A thin plastic cover over a robot's motors needs something to be screwed to. Coordinates are from the robot's vertical axis and the floor.

The casting offers a machined upright face at y = 50 mm, looking to +y, with M5 threads at x = 105 and 195, z = 529. The underside of the cover's roof passes through y = 53, z = 545.7, and falls 3° towards +y. The cover's two M4 screws come down through it at x = -30 and x = 183, both at y = 101.

Under the roof stands a motor. Its encoder cap is 68 mm square, centred on x = -24, y = 99, with its top at z = 490. The cover is open on the side towards the axis there, and its roof begins only at y = 91, so the cap must be shielded from chips that fall in from that side. A second motor stands below the M5 threads, with its top at z = 515. The bracket carries only the cover. The formed plastic varies by some tenths of a millimetre. 400 a year.

The cover's screws are 213 mm apart, but the casting offers threads only at one end. So I make a plate that lies flat under the roof and reaches back over the motor. It is 4 mm S235, laser cut and bent. The M4 screws get nearly six turns of thread in it.

A 17 mm flange bends down onto the casting's face. Its bend is 93°, not 90, because the roof falls by 3°. Its holes are 6 mm for M5 screws, so the bracket can be shifted by half a millimetre to suit the roof as formed. The cover hides the M5 heads, so this is done first: the cover is tried on with the M5 screws just nipped, then taken off while they are tightened. Rubber washers under the M4 heads take up what is left.

Above the motor, a second flange is bent down by 55° towards the axis. It hangs between the opening and the top of the encoder cap, and ends at about z = 486, near the cap's top, so that cables still pass below it.

The bracket is tumbled and painted.

The part in CadQuery (millimetres):

```python
"""Cover bracket."""

import math
import cadquery as cq

SHOULDER_X = 150
BRACKET_T = 4
HEAD_BACK = 50
HEAD_TOP = 548
COVER_RIM = 53
COVER_T = 2.3
COVER_DRAFT = 3
BRACKET_BEND = (HEAD_BACK - COVER_RIM + 2 * BRACKET_T * (1 + math.sin(math.radians(COVER_DRAFT)))) / math.cos(math.radians(COVER_DRAFT))


def plate(corners):
    """A flat piece through corners (x, y, radius) that run anticlockwise."""
    body = cq.Workplane("XY").polyline([(x, y) for x, y, _ in corners]).close().extrude(BRACKET_T)
    for x, y, r in corners:
        if r:
            body = body.edges(cq.selectors.NearestToPointSelector((x, y, BRACKET_T / 2))).fillet(r)
    return body


def flange(x, y, length, angle, corners):
    """A flange bent down from the edge that starts at x, y. Its corners are measured along that edge and out from the bend. The inner radius is one thickness."""
    bend = (
        cq.Workplane("XZ", origin=(x, y, 0))
        .rect(length, BRACKET_T, centered=False)
        .revolve(angle, (0, -BRACKET_T), (1, -BRACKET_T))
    )
    leaf = (
        plate(corners)
        .rotate((0, 0, 0), (1, 0, 0), 180)
        .translate((x, y, BRACKET_T))
        .rotate((0, y, -BRACKET_T), (1, y, -BRACKET_T), angle)
    )
    return bend.union(leaf)


sheet = (
    plate([(-66, 39, 0), (46, 39, 0), (46, 45, 2), (56, 45, 4), (92, 14, 4), (92, BRACKET_BEND, 0), (208, BRACKET_BEND, 0), (208, 60, 20), (120, 95, 20), (-66, 80, 8)])
    .faces(">Z").workplane(origin=(0, 0, 0))
    .pushPoints([(-30, 48), (183, 48)])
    .hole(4)
)
screwed = flange(92, BRACKET_BEND, 116, 90 + COVER_DRAFT, [(0, 0, 0), (116, 0, 0), (116, 17, 3), (0, 17, 3)])
# the slanted flange shields the motor's encoder cap
slanted = flange(-66, 39, 112, 55, [(0, 0, 0), (112, 0, 0), (112, 54, 8), (84, 68, 8), (-18, 68, 8), (-18, 24, 8), (0, 12, 4)])

# the sheet lies against the underside of the cover's roof
piece = (
    sheet.union(screwed).union(slanted)
    .translate((0, 0, -BRACKET_T))
    .rotate((0, 0, 0), (1, 0, 0), -COVER_DRAFT)
    .translate((0, COVER_RIM, HEAD_TOP - COVER_T))
)

screw_holes = (
    cq.Workplane("XZ", origin=(SHOULDER_X, HEAD_BACK, 529))
    .pushPoints([(-45, 0), (45, 0)])
    .circle(6 / 2)
    .extrude(2 * BRACKET_T, both=True)
)

result = piece.cut(screw_holes)
```
